Two levers strike a rubber pad each time our circuit breaker closes. On their own they would cut into it. Please design what goes between them.

The pad is 60 wide and 20 high, bonded to a bar behind it. Take its middle as datum. The levers are steel, 4 thick, centred 16 to the left and right. Their flats touch from 5.5 below to 10 above the middle. Frame plates stand 36 to each side.

In the worst case, when the whole closing spring runs into the pad, the two levers together press with 10.5 kN. The pad should then be loaded evenly over its full face, and your part must come back flat.

It moves with the pad by up to 3.5 mm, in a greased, enclosed space. Keep it light, because it has to be thrown into motion at each blow. 3,000 a year.

The levers touch on two strips of 4 x 15.5, which is 85 MPa at 10.5 kN. Spread over 60 x 20 the rubber sees 9 on average. So the plate covers the pad exactly, with 1 mm corners.

Its thickness follows from bending. Even pressure puts 175 N on each millimetre of length, and 12 mm stand out beyond each lever. That gives 12.6 N m at the lever's edge, and 236 MPa in a plate 4 thick. At 3 thick it would be 420, and S355 would stay bent. I take 4 mm of S355, which weighs only 38 g.

It is a flat rectangle, laser-cut from sheet, tumbled to take off the burrs that would nick the rubber, and zinc-plated. It is bonded to the pad over its whole face. Holes or screws would weaken it where the levers strike. The blow presses the bond shut, but the squeezed rubber bulges and shears it along the edges each time, so it needs a full-strength rubber-to-metal adhesive and not a mere tack.

CAD program (FreeCAD, mm):

```python
"""Buffer plate. Bonded to the closing buffer, it spreads the drive levers' blow over the whole pad."""

import FreeCAD as App
import Part
from FreeCAD import Vector

CLOSING_BUFFER = (60, 20)
BUFFER_PLATE_T = 4

size = CLOSING_BUFFER
t = BUFFER_PLATE_T

piece = Part.makeBox(*size, t, Vector(-size[0] / 2, -size[1] / 2, 0))
corners = [e for e in piece.Edges if abs(e.CenterOfMass.z - t / 2) < 1e-6]
piece = piece.makeFillet(1, corners)

result = piece
Part.show(result)
```
